Oil vapour condenses on the wall of a diffusion pump, and this water pipe cools the wall's widest part. Heights are below the inlet face, radii from the axis, angles counter-clockwise from above.

The wall is 247 mm across down to 154 mm, then tapers to 159 mm across at 336 mm. The pipe lies against it and goes on from below.

Each end enters a sleeve of 9.8 mm bore, 12.7 mm outside and 12 mm long. One is centred at radius 130, 103 degrees, height 97.1; the other at radius 110.3, 250 degrees, height 236.9. Water descends clockwise.

Two more such sleeves, on pipes from inside, stand out of the wall between radii 125 and 137. They lie at height 114.8, 12 mm to each side of the 25 degree line, and must stay clear. Pins at 70 degrees hold up the lower turns while they are fixed.

Water: 120 l/h, 6 bar. We build 300 pumps yearly.

Two sleeves stick out where the coil has to run, and they decide its pitch. A sleeve and a pipe together take 12.7 + 9.5 = 22.2 mm, so a closer winding couldn't pass. At 25 mm a turn, the pipe crosses the 25 degree line at heights 102.5 and 127.5. The sleeves lie midway, with about 0.7 mm clear.

The coil makes 5.6 turns between its end sleeves. Its centre line has a radius of 128.4 mm on the straight wall and shrinks to 108.6 mm on the taper. As it narrows downward like the wall, it slips on from below. Its top turn has to get above the two sleeves, so for the last turn it is screwed up past them, counter-clockwise from above.

It is rolled from 304L tube, 9.5 × 1.2 mm, and brazed to the wall. The stainless needs no coat against water. At 6 bar the tube's stress is 0.6 × 7.1/(2 × 1.2) = 1.8 MPa.

Each end lifts 1.7 mm outward and runs straight for 8 mm, which gives the sleeve's wall its room.

The part in FreeCAD (millimetres):

```python
"""Middle coil."""

import math
import FreeCAD as App
import Part
from FreeCAD import Vector

WALL = 1.52
TUBE_WALL = 1.5
PLAY = 0.1
BELT_R, BOILER_D, CONE_BLEND = 122, 158.75, 50
BOILER_R = BOILER_D / 2 - TUBE_WALL
BELT_END, CONE_END = -160, -330
PIPE_D = 9.525
PIPE_WALL = 1.2
BRAZE = 0.08
COIL_PITCH = 25
COIL_Z = -73
COIL_AT = 90
JOINT_AT = -257
LOWER_JOINT_AT = -110 - 6 * 360
SLEEVE_D = 12.7
STRAIGHT = 8


def polar(r, angle, z=0):
    return Vector(r * math.cos(math.radians(angle)), r * math.sin(math.radians(angle)), z)


def lane(z):
    """Radius of the coil's centre line at height z, along the belt, the blend and the cone."""
    slope = math.atan2(BELT_R - BOILER_R, BELT_END - CONE_END)
    blend = CONE_BLEND + WALL + PIPE_D / 2 + BRAZE
    drop = BELT_END + CONE_BLEND * math.tan(slope / 2) - z
    blend_drop = blend * math.sin(slope)
    if drop <= 0:
        reach = blend
    elif drop < blend_drop:
        reach = math.sqrt(blend ** 2 - drop ** 2)
    else:
        reach = blend * math.cos(slope) - (drop - blend_drop) * math.tan(slope)
    return BELT_R - CONE_BLEND + reach


def on_body(angle):
    """Place and heading of the coil where it lies on the wall; it winds down as the angle falls."""
    def place(a):
        z = COIL_Z + COIL_PITCH * (a - COIL_AT) / 360
        return polar(lane(z), a, z)
    heading = place(angle - 1) - place(angle + 1)
    heading.normalize()
    return place(angle), heading


def along_body(start, end, step):
    count = round((start - end) / step)
    return [on_body(start + (end - start) * k / count) for k in range(count + 1)]


def tangent_arc(start, corner, end):
    """Arc from start to end whose end tangents meet at corner."""
    reach = (corner - start).Length
    half = (end - start).Length / 2
    crown = ((start + end) * (reach / 2) + corner * half) * (1 / (reach + half))
    return Part.Arc(start, crown, end).toShape()


def arcs(nodes):
    """Two tangent arcs from each (place, heading) to the next."""
    edges = []
    for (p, t), (q, u) in zip(nodes, nodes[1:]):
        chord, spread = q - p, 2 * (1 - t.dot(u))
        along = chord.dot(t + u)
        reach = (math.sqrt(along ** 2 + spread * chord.dot(chord)) - along) / spread
        middle = (p + q + (t - u) * reach) * 0.5
        edges += [tangent_arc(p, p + t * reach, middle), tangent_arc(middle, q - u * reach, q)]
    return edges


def sleeved(angle, side=0):
    """Where the coil lifts off the wall to pass through a sleeve: its middle, or the straight's end on that side."""
    place, heading = on_body(angle)
    return place + polar((SLEEVE_D - PIPE_D) / 2 + PLAY, angle) + heading * (side * STRAIGHT), heading


def into_sleeve(angle, side):
    (place, heading), ends = sleeved(angle), sorted((side * PLAY, side * STRAIGHT))
    return Part.makeLine(*[place + heading * end for end in ends])


def middle_coil_path():
    nodes = [sleeved(JOINT_AT, 1), *along_body(JOINT_AT - 45, LOWER_JOINT_AT + 45, 120), sleeved(LOWER_JOINT_AT, -1)]
    return Part.Wire([into_sleeve(JOINT_AT, 1), *arcs(nodes), into_sleeve(LOWER_JOINT_AT, -1)])


path = middle_coil_path()
place, heading = sleeved(JOINT_AT)
start = place + heading * PLAY


def sweep(radius):
    profile = Part.Wire([Part.makeCircle(radius, start, heading)])
    return path.makePipeShell([profile], True, False)


result = sweep(PIPE_D / 2).cut(sweep(PIPE_D / 2 - PIPE_WALL))
Part.show(result)
```
